A level servo sticks out of the front of a robot arm's base tower, and its stall torque of 2.94 N m tries to twist its case sideways; this part steadies the front end and also carries the arm's circuit board. From the vertical servo axis (x to the rear) and the table, the case is 24.7 mm wide, starts at x = -10.1 and has its middle at z = 46.5, while the tower's head is 39 mm wide from x = 36.2 to 60, stands on a ledge at z = 39.2, ends at z = 72 and has M2 pilots in its sides at x = 49, z = 49. A fork sweeps ±110° from straight ahead, with inner faces at z = 28.9 and 64.1 and a root 24.5 mm from the axis. The board's plate slides in from the -y side on a dovetail boss 15 mm long, 15 wide at the neck and 18 at the foot, narrowing by 0.5 mm a side toward its +y end and centred at z = 50, with a 0.6 mm barb 12 mm above its centre and 9 mm to the -y side of it, and a flat cable of three 1.5 mm wires climbs the same side. Make 200 a year.

I make a closed band that drops over servo and tower together. Round the servo it runs from z = 39.2 to 58.5, which keeps it 5.6 mm under the fork's upper arm, and its front corners are rounded inside the 24.5 mm sweep. Vertical ribs grip the case by 0.05 mm a side, so it can't rock when the torque reverses.

Behind the fork's sweep the part rises to z = 70.8 and wraps the tower's head with 4.4 mm walls. Two M2 screws hold it there.

The back is 5.35 mm thick, enough for a 3 mm dovetail groove. The groove is open and flared at the -y side, blind at the other, and tapers so that the boss grips only at the end of its travel. A shallow notch takes the barb. Two hooks on the side hold the cable.

It is printed in PLA on its lower rim, so that the band's pull runs along the layers. Two places would then start in the air: the groove's upper lip, whose lowest 1.2 mm is tied to the part only at the blind end, 31.5 mm from the open one, and the hooks, which stand out 3.7 mm from z = 44 up. So a ramp rises under each hook from z = 40, and the hooks' tips grow out over the cable at 45°, which spares them supports. The lip can't be spared them, since it has to hang in front of the boss's foot to hold it. Its supports stand in the groove's 16 mm mouth and break out to the rear, and the groove is scraped clean of them before the plate goes in.

The part in FreeCAD (millimetres):

```python
"""Base motor holder."""

import math
import FreeCAD as App
import Part
from FreeCAD import Vector

SERVO_NOSE = 10.1
SERVO_W = 24.7
FIT, SNUG, LEAD_IN = 0.15, 0.1, 0.5  # play a side to slide and to push, chamfer
CRUSH_D, CRUSH, CRUSH_SPREAD, CRUSH_RAMP = 3, 0.05, 8, 2  # ribs that grip a servo, so that its case can't rock under torque
M2_CLEAR = 2.2
M2_BORE = 4.4
CLIP_W = 11.6
CLIP_H = 3.7
CLIP_WAY = (6.4, 2.2)
CLIP_GAP = 1.8
CLIP_RAMP = 4
FAR = 150  # a cut that goes right through
TOWER_NOSE = [(16.3, 2), (21, 9.6)]
LEDGE_Z, HEAD_KNEE, HEAD_Y, HEAD_BACK = 39.2, 36.2, 19.5, 60  # the tower's narrower head, which the holder slides over
BAND_FRONT, BAND_Y, BAND_TOP, BAND_R = -14.5, 17.3, 58.5, 4.5
HOLDER_KNEE, HOLDER_Y, HOLDER_BACK, HOLDER_TOP, HOLDER_EAR = 38.5, 24, 65.5, 70.8, 33.5
HOLDER_SCREW_X, HOLDER_SCREW_Z, HOLDER_SEAT = 49, 49, 21.5
HOLDER_CLIP_X = 26.8
DOVETAIL, DOVETAIL_DEPTH, DOVETAIL_LAND = (15, 18), 3, 0.6  # neck and foot; the lands blunt its edges
DOVETAIL_TAPER = 0.5
DOVETAIL_LEAD = 1
PLATE_Z = 50
TONGUE_X = -12
TONGUE_W = 4
BARB_Y, BARB_H, BARB_ANGLES = (-9.5, -8.5), 0.6, (50, 30)  # its ramps: out with about 50 N, in with about 13
X, Y, Z = Vector(1, 0, 0), Vector(0, 1, 0), Vector(0, 0, 1)


def frame(origin, x_dir, z_dir):
    z_dir = Vector(z_dir)
    z_dir.normalize()
    return App.Placement(Vector(*origin), App.Rotation(x_dir, z_dir.cross(x_dir), z_dir, "ZXY"))


HOLDER_SCREWS = [frame((HOLDER_SCREW_X, side * HOLDER_SEAT, HOLDER_SCREW_Z), Z, Vector(0, side, 0)) for side in (-1, 1)]
PLATE_AT = frame((HOLDER_BACK, 0, PLATE_Z), Vector(0, 0, -1), X)
BARB = [(BARB_Y[0] - BARB_H / math.tan(math.radians(BARB_ANGLES[0])), 0), (BARB_Y[0], -BARB_H), (BARB_Y[1], -BARB_H), (BARB_Y[1] + BARB_H / math.tan(math.radians(BARB_ANGLES[1])), 0)]
BAND_SLOPE = (HOLDER_Y - BAND_Y) / (HOLDER_KNEE - BAND_FRONT)
CLIPS = {  # x along the cable, z out of the face
    "base": frame((HOLDER_CLIP_X, -HOLDER_Y + BAND_SLOPE * (HOLDER_KNEE - HOLDER_CLIP_X), HOLDER_SCREW_Z), Z, Vector(-BAND_SLOPE, -1, 0)),
}


def both_sides(half):
    """An outline that is symmetric about its first axis, from the points on one side."""
    return [*half, *((u, -v) for u, v in reversed(half) if v)]


def prism(points, way):
    """The polygon through the points, extruded along a vector."""
    return Part.Face(Part.makePolygon([*points, points[0]])).extrude(way)


def upright(outline, low, high):
    """A prism between two heights on an outline in plan."""
    return prism([Vector(x, y, low) for x, y in outline], Z * (high - low))


def edges_at(shape, z):
    """The edges whose centres lie at height z."""
    return [e for e in shape.Edges if abs(e.CenterOfMass.z - z) < 0.01]


def teardrop(d, length):
    """A bore along +z whose roof, toward +x, prints without support."""
    r = d / 2
    roof = [(0, 0), (r * 0.7, -r * 0.7), (r * 1.25, -r * 0.15), (r * 1.25, r * 0.15), (r * 0.7, r * 0.7)]
    return Part.makeCylinder(r, length).fuse(upright(roof, 0, length)).removeSplitter()


def screw_way(clear, bore, grip):
    """Clearance hole below z = 0 and counterbore above it."""
    hole = Part.makeCylinder(clear / 2, grip, Vector(0, 0, -grip))
    return teardrop(bore, FAR / 3).fuse(hole).removeSplitter()


def crush_ribs(start, end, *faces):
    """Two ribs along z for each face at that y, which they grip from outside; both their ends are ramps."""
    r = CRUSH_D / 2
    profile = [(0, start), (r - 2 * FIT, start), (r, start + CRUSH_RAMP), (r, end - CRUSH_RAMP), (r - 2 * FIT, end), (0, end)]
    points = [Vector(x, 0, z) for x, z in profile]
    rib = Part.Face(Part.makePolygon([*points, points[0]])).revolve(Vector(0, 0, 0), Z, 360)
    return Part.makeCompound([rib.translated(Vector(side * CRUSH_SPREAD, y + math.copysign(r - CRUSH, y), 0)) for y in faces for side in (-1, 1)])


def cable_clip(length, root=1.5, ramp=0):
    """Two hooks that face each other over a flat bus cable; a ramp at their -x end carries them in printing."""
    way, wide = CLIP_WAY[0] / 2, CLIP_W / 2
    section = both_sides([(0, way), (CLIP_WAY[1], way), (CLIP_WAY[1], CLIP_GAP / 2), (CLIP_H, CLIP_GAP / 2), (CLIP_H, wide - 1), (CLIP_H - 1, wide), (-root, wide)])
    clip = prism([Vector(-length / 2, y, z) for z, y in section], X * length)
    side = both_sides([(-CLIP_H, length / 2), (CLIP_H - 0.6, length / 2), (CLIP_H, length / 2 - 0.6)])
    clip = clip.common(prism([Vector(x, -CLIP_W, z) for z, x in side], Y * (2 * CLIP_W)))
    if ramp:
        profile = [(0, -root), (0, CLIP_H - 1), (-length / 2, CLIP_H - 1), (-length / 2 - ramp, 0), (-length / 2 - ramp, -root)]
        for y in (-wide, way):
            clip = clip.fuse(prism([Vector(x, y, z) for x, z in profile], Y * (wide - way)))
        # the hooks' tips grow out over the cable at 45 degrees
        clip = clip.cut(upright([(-length / 2, -way), (way - length / 2, 0), (-length / 2, way)], 0, 2 * CLIP_H))
    return clip.removeSplitter()


def dovetail(y, more):
    """The section of the dovetail's groove at y on the board plate, wider by more a side."""
    neck, foot = (w / 2 + more for w in DOVETAIL)
    land = neck + DOVETAIL_LAND / 2
    r = DOVETAIL_LAND / 2  # rounds the foot's corners
    angle = math.atan2(DOVETAIL_DEPTH, foot - neck)
    t = r / math.tan(angle / 2)
    corner = [
        (foot - t, -DOVETAIL_DEPTH),
        (foot - t + r * math.cos(angle / 2), -DOVETAIL_DEPTH + r - r * math.sin(angle / 2)),
        (foot - t * math.cos(angle), -DOVETAIL_DEPTH + t * math.sin(angle)),
    ]
    right = [Vector(x, y, z) for x, z in corner]
    left = [Vector(-x, y, z) for x, z in corner]
    lands = [Vector(x, y, z) for x, z in ((land, -DOVETAIL_LAND), (land, DOVETAIL_LAND), (-land, DOVETAIL_LAND), (-land, -DOVETAIL_LAND))]
    return Part.Wire([
        Part.Arc(*right).toShape(),
        *Part.makePolygon([right[2], *lands, left[2]]).Edges,
        Part.Arc(left[2], left[1], left[0]).toShape(),
        Part.makeLine(left[0], right[0]),
    ])


holder = upright(both_sides([(BAND_FRONT, BAND_Y), (HOLDER_KNEE, HOLDER_Y), (HOLDER_BACK, HOLDER_Y)]), LEDGE_Z, BAND_TOP)
holder = holder.makeFillet(BAND_R, [e for e in holder.Edges if abs(e.CenterOfMass.x - BAND_FRONT) < 0.01 and abs(e.CenterOfMass.y) > 1])
holder = holder.makeChamfer(1, [e for e in edges_at(holder, BAND_TOP) if e.CenterOfMass.x < HOLDER_KNEE])

# the taller rear, round the tower's head
rear = upright(both_sides([(HOLDER_EAR, HEAD_Y), (HOLDER_KNEE, HOLDER_Y), (HOLDER_BACK, HOLDER_Y)]), LEDGE_Z, HOLDER_TOP)
holder = holder.fuse(rear).removeSplitter()
holder = holder.makeChamfer(1, [e for e in edges_at(holder, HOLDER_TOP) if abs(e.CenterOfMass.y) > HEAD_Y])
holder = holder.makeChamfer(0.6, edges_at(holder, LEDGE_Z))

# servo and tower
half = SERVO_W / 2 + FIT
holder = holder.cut(upright(both_sides([(-SERVO_NOSE - FIT, half), (TOWER_NOSE[1][0] + 4, half), (HEAD_KNEE - FIT, HEAD_Y + SNUG), (HEAD_BACK + FIT, HEAD_Y + SNUG)]), 0, FAR))
bottom = min(holder.Faces, key=lambda f: f.CenterOfMass.z)
holder = holder.makeChamfer(LEAD_IN, min(bottom.Wires, key=lambda w: w.BoundBox.DiagonalLength).Edges)
holder = holder.fuse(crush_ribs(LEDGE_Z + 1, BAND_TOP - 1, -SERVO_W / 2, SERVO_W / 2).translated(Vector(CRUSH_SPREAD / 2, 0, 0)))

end = DOVETAIL[0] / 2  # dovetail for the board plate, loose and flared at the near side; its upper lip prints on supports
stations = [(end, -DOVETAIL_TAPER), (-end, 0), (-end - DOVETAIL_LEAD, FIT), (2 * DOVETAIL_LEAD - HOLDER_Y, FIT), (-HOLDER_Y - LEAD_IN, DOVETAIL_LEAD)]
groove = Part.makeLoft([dovetail(*station) for station in stations], True, True)
holder = holder.cut(groove.transformed(PLATE_AT.toMatrix()))

# notch for the plate's barb
notch_w, notch_h = TONGUE_W / 2 + LEAD_IN, BARB_H + 2 * SNUG
notch_start, notch_end = BARB[0][0] - SNUG, BARB[-1][0] + LEAD_IN
notch = Part.makeBox(2 * notch_w, notch_end - notch_start, 2 * notch_h, Vector(TONGUE_X - notch_w, notch_start, -notch_h))
holder = holder.cut(notch.transformed(PLATE_AT.toMatrix()))

for place in HOLDER_SCREWS:
    holder = holder.cut(screw_way(M2_CLEAR, M2_BORE, HOLDER_SEAT - HEAD_Y).transformed(place.toMatrix()))
holder = holder.fuse(cable_clip(10, ramp=CLIP_RAMP).transformed(CLIPS["base"].toMatrix()))

result = holder.removeSplitter()
Part.show(result)
```
